A servo rotor weighing about 7 kg turns at up to 3,000 rpm and must be balanced in two planes. Provide the metal that can be drilled away, one piece at each end of the magnet rows.

It sits on a shaft seat of 48.035 mm and lies flat against the end of the rotor core. At the front it fills a 3 mm gap between that core and a 54 mm shaft collar, where an undercut 2 mm wide and 0.3 mm deep runs round the seat beside the collar. The magnets' ends lie right beside it, between radius 40.5 and 46.5, so it must not give their flux a short path. The complete rotor is carried through a 96 mm stator bore, and nothing may stand outside its 94 mm diameter. Both pieces go onto the shaft from the rear. We use 6,000 of these a year.

Ordinary steel would bridge the poles at the magnets' ends, so the ring is 304 stainless. A flat ring 3 mm thick can be blanked in one stroke, after which its bore is turned for a close bond.

The outside is 92, which stays inside the rotor's 94 and still backs most of each magnet's end. That puts the drilling metal far from the axis: each gram removed at a radius of 40 mm corrects 40 g mm.

The bore is 48.1, leaving about 0.03 mm all round for adhesive on the 48.035 seat. At the front the undercut leaves only 1 mm of that seat under the ring, which is enough, since core and collar hold the ring between them. A press fit would bring nothing here, since the ring carries no torque beyond its own. One edge of the bore has a 0.5 chamfer, which faces forward and leads the ring onto the shaft.

CAD program (OpenSCAD, mm):

```openscad
// Balance ring.

$fn = 192;

LEAD_IN = 0.5;
BALANCE_D = 92;
BALANCE_BORE = 48.1;
BALANCE_T = 3;

eps = 0.01;

module make_ring(outside, bore, length) {
    difference() {
        cylinder(d = outside, h = length);
        translate([0, 0, -eps])
            cylinder(d = bore, h = length + 2 * eps);
    }
}

difference() {
    make_ring(BALANCE_D, BALANCE_BORE, BALANCE_T);

    // lead-in at the top of the bore
    translate([0, 0, BALANCE_T - LEAD_IN - eps])
        cylinder(
            r1 = BALANCE_BORE / 2 - eps,
            r2 = BALANCE_BORE / 2 + LEAD_IN + eps,
            h = LEAD_IN + 2 * eps
        );
}
```
